This post holds the crankshaft of a desktop engine, 53 mm above the base plate. Measure heights from the base and widths from the post's mid-plane, which stands square to the shaft.

Two flanged ball bearings carry the shaft: 4 bore, 9 outside, 4 wide, with a flange 10.3 x 1 at the outer end. A spacer holds their inner rings 4 mm apart, so the pair is 12 mm over all. The bearings must locate the shaft endways without preload, and their outer rings must not rattle. Wheels turn with their faces 7 mm either side of the mid-plane.

The links pull with 4 N at 19 mm on one side and 2.5 N at 16 mm on the other, 25 times a second. The base has two 3.4 mm holes, 11 mm apart in a line square to the shaft; M3 screws come up 4.8 mm through them. Indoor use, visible from all sides. We need 5,000 a year.

The post must hold two small bearings in line, leave them free endways and take up their play in the bore.

It is 6061 aluminium, milled from flat bar to one section 20 mm wide and 65 mm high, then drilled, reamed, tapped and tumbled. At 12 mm thick it leaves 1 mm to each wheel. One 9 mm bore runs right through, so both seats are in line.

The flange seats are 1.1 mm deep for 1 mm flanges, which gives 0.2 mm of end float over the pair. A 1.2 mm slit runs from the bore to the top. An M3 screw 8 mm above the shaft closes it just enough to nip the outer rings; 0.1 to 0.15 Nm is plenty. Its head sits in a counterbore.

Two waists narrow the post to 12 mm. At the lower one, 6.5 N × 37 mm on 288 mm³ is under 1 MPa, so they save weight at no risk. The foot has two M3 threads, 6 mm deep.

CAD program (FreeCAD, mm):

```python
"""Bearing post. Lies on its back: y is its height. The flanges locate the bearings; the clamp screw only takes up their play, at 0.1 to 0.15 Nm."""

from math import radians, tan

import FreeCAD as App
import Part
from FreeCAD import Vector

PITCH = {2: 0.4, 2.5: 0.45, 3: 0.5, 4: 0.7, 6: 1}  # ISO metric coarse
CLEAR = {2: 2.1, 3: 3.4, 4: 4.5}
POINT = 0.5 / tan(radians(59))  # length of a drill's point over its diameter
EDGE = 0.4
CORNER_R = 0.5
AXIS_H = 53  # shaft, above the base
POST_W, POST_T, POST_H = 20, 12, 65
WAIST_H, WAIST_DEPTH, WAIST_BLEND, WAIST_AT = 19, 4, 2, (16, 41)
SLIT_W, CLAMP_H, CLAMP_BORE, CLAMP_SINK = 1.2, 61, 6, 3.5
POST_SCREW_PITCH, POST_TAP = 11, 6
BEARING_D = 9
FLANGE_SEAT_D, FLANGE_SEAT = 10.5, 1.1  # leaves end float, so that the balls take no preload

X, Y = Vector(1, 0, 0), Vector(0, 1, 0)


def tapped(size, depth):
    """A tapped blind hole, up along y from the origin, with the drill's point."""
    drill = size - PITCH[size]
    drill_depth = depth + 2 * PITCH[size]
    thread = Part.makeCylinder(size / 2, depth, Vector(0, 0, 0), Y)
    bore = Part.makeCylinder(drill / 2, drill_depth, Vector(0, 0, 0), Y)
    point = Part.makeCone(drill / 2, 0, POINT * drill, Vector(0, drill_depth, 0), Y)
    return thread.multiFuse([bore, point])


def bearing_post_section():
    half, z = WAIST_H / 2, -POST_T / 2
    edges = []
    # up the right side and over the top, then down the left side and along the base
    for s, heights, end in ((1, WAIST_AT, POST_H), (-1, reversed(WAIST_AT), 0)):
        x = s * POST_W / 2
        start = Vector(x, POST_H - end, z)
        for h in heights:
            near, far = Vector(x, h - s * half, z), Vector(x, h + s * half, z)
            middle = Vector(x - s * WAIST_DEPTH, h, z)
            edges.append(Part.LineSegment(start, near).toShape())
            edges.append(Part.Arc(near, middle, far).toShape())
            start = far
        corner = Vector(x, end, z)
        edges.append(Part.LineSegment(start, corner).toShape())
        edges.append(Part.LineSegment(corner, Vector(-x, end, z)).toShape())
    return Part.Face(Part.Wire(edges))


def upright_edges(shape):
    """The edges along z, which have their middle at z = 0."""
    return [e for e in shape.Edges if abs(e.CenterOfMass.z) < 0.001]


post = bearing_post_section().extrude(Vector(0, 0, POST_T))
post = post.makeFillet(
    WAIST_BLEND, [e for e in upright_edges(post) if 1 < e.CenterOfMass.y < POST_H - 1]
)
post = post.makeFillet(
    CORNER_R, [e for e in upright_edges(post) if not 0.001 < e.CenterOfMass.y < POST_H - 0.001]
)
post = post.makeChamfer(
    EDGE, [e for e in post.Edges if abs(e.CenterOfMass.z) > POST_T / 2 - 0.001]
)

# bearings and slit
post = post.cut(Part.makeCylinder(BEARING_D / 2, POST_T, Vector(0, AXIS_H, -POST_T / 2)))
post = post.cut(Part.makeBox(SLIT_W, POST_H, POST_T, Vector(-SLIT_W / 2, AXIS_H, -POST_T / 2)))
for z in (-POST_T / 2, POST_T / 2 - FLANGE_SEAT):
    post = post.cut(Part.makeCylinder(FLANGE_SEAT_D / 2, FLANGE_SEAT, Vector(0, AXIS_H, z)))

# clamp screw
for d, depth in ((CLAMP_BORE, CLAMP_SINK), (CLEAR[3], POST_W / 2), (3, POST_W)):
    post = post.cut(Part.makeCylinder(d / 2, depth, Vector(-POST_W / 2, CLAMP_H, 0), X))

# screws in the base
for s in (-1, 1):
    post = post.cut(tapped(3, POST_TAP).translated(Vector(s * POST_SCREW_PITCH / 2, 0, 0)))

result = post.removeSplitter()
Part.show(result)
```
